Behind a microtome's carriage, this housing holds the feed spindle endwise and carries the feed motor. All distances start at the carriage's rear face, on the feed axis.

- Carriage: bore 33 mm for 7 mm, then 32 mm; four M4 threads, 32 mm apart across and 52 mm in height.
- Spindle: 8 mm, with thrust bearings 8 x 16 x 5 bearing on this part from the front, 12 mm ahead, and from the rear, 4 mm ahead. A nut of 13 mm across flats tightens the rear one.
- Coupling: 16 mm diameter, 8 to 28 mm behind; set screws at 13 and 23 mm, tightened from the left.
- Motor plate: 38 mm behind, on the same four screws.
- Cable anchor: M3 on top, 25 mm behind, 10 mm left.

The crank sweeps past 33.5 mm to the right. Loads are 50 N along the axis and 0.26 N m from the motor. It rides the 60 mm stroke. 300 a year.

One part has to line up carriage, spindle and motor, and it moves with every stroke. It is therefore milled from a block of aluminium, 44 x 62 x 38 mm behind the carriage.

A 31.96 mm spigot, 12 mm long, enters the carriage; its front 5 mm fit the 32 mm bore and centre the housing. The 8 mm web for the thrust bearings lies inside that spigot, so the front bearing sits in the carriage's bore and adds no length behind. The web's 8.2 mm hole clears the spindle, which is held endwise by the bearings alone.

The chamber behind is 24 mm wide. The spindle's nut measures 15 mm over its corners, which leaves 4.5 mm all round for a tube spanner. A 22 mm window through both sides spans 8 to 30 mm from the carriage, so a key reaches both coupling screws.

Four 4.5 mm holes run the full length: the same screws clamp motor plate and housing to the carriage.

The model, in build123d:

```python
"""Feed housing. z runs to the rear along the feed axis, x to the left and y up; the carriage's rear face is z = -116.

RAM and LOOP_ANCHORS are in the machine's axes. In the lines that shape the housing, UP therefore points to the rear,
DOWN to the front, REAR to the left and RIGHT down.
"""

from build123d import *

UP = (0, 0, 1)
DOWN = (0, 0, -1)
REAR = (1, 0, 0)
LEFT = (0, 1, 0)
RIGHT = (0, -1, 0)
SIDES, CUT = (-1, 1), Mode.SUBTRACT
PITCH = {3: 0.5, 4: 0.7, 5: 0.8, 6: 1, 8: 1.25}  # ISO 261 coarse
CLEAR = {3: 3.4, 4: 4.5, 5: 5.5, 6: 6.6}  # ISO 273 medium
PLAY = 0.04
HEAD_Z = 211
BARREL_X = (-270, -116)
RAM_D = 32
WEB_X = (-128, -120)
HOUSING_REAR = -78
HOUSING_SCREWS = [(s * 16, t * 26) for s in SIDES for t in SIDES]
CHASSIS_Y = 100
ANCHOR_SCREW = 9
LOOP_ANCHORS = {  # what it is screwed to, where, the way that face looks, the way the wires run
    "carriage": ("Feed housing-1", (-100, 10, HEAD_Z + 31), UP, LEFT),
    "loop": ("Chassis-1", (-62, CHASSIS_Y, 217), RIGHT, REAR),
}


def at(point, way=UP, across=None):
    """A place whose z points along way."""
    return Location(Plane(point, x_dir=across, z_dir=way))


def level(points, z):
    return [(x, y, z) for x, y in points]


def point(place, *local):
    return tuple((place * Pos(*local)).position)


def block(xs, ys, zs, mode=Mode.ADD, r=0, about=Axis.Z):
    """A box between limits; one number means that far to each side."""
    spans = [sorted(v) if isinstance(v, tuple) else (-v, v) for v in (xs, ys, zs)]
    box = Solid.make_box(*(b - a for a, b in spans), Plane(tuple(a for a, b in spans)))
    add(box.fillet(r, box.edges().filter_by(about)) if r else box, mode=mode)


def rod(places, way, d, length, mode=Mode.ADD):
    add([Solid.make_cylinder(d / 2, length, Plane(p, z_dir=way)) for p in places], mode=mode)


def drill(places, way, d, depth):
    rod(places, way, d, depth, CUT)


def tap(places, way, d, depth):
    """A blind thread, with its core hole three pitches deeper."""
    drill(places, way, d, depth)
    drill(places, way, round(d - PITCH[d], 1), depth + 3 * PITCH[d])


RAM = at((0, 0, HEAD_Z), REAR, LEFT)
ANCHOR_PLACES = [at(*place) for _, *place in LOOP_ANCHORS.values()]

with BuildPart() as housing:
    block(22, 31, (BARREL_X[1], HOUSING_REAR), r=4)
    rod([(0, 0, WEB_X[0])], UP, RAM_D - PLAY, BARREL_X[1] - WEB_X[0])
    drill([(0, 0, WEB_X[0])], UP, 8.2, WEB_X[1] - WEB_X[0])
    drill([(0, 0, WEB_X[1])], UP, 24, HOUSING_REAR - WEB_X[1])
    drill([(-22, 0, -97)], REAR, 22, 44)  # reaches the coupling's screws
    drill(level(HOUSING_SCREWS, HOUSING_REAR), DOWN, CLEAR[4], HOUSING_REAR - BARREL_X[1])
    tap([point(RAM.inverse() * ANCHOR_PLACES[0], 0, -ANCHOR_SCREW, 0)], RIGHT, 3, 7)

result = housing.part
```
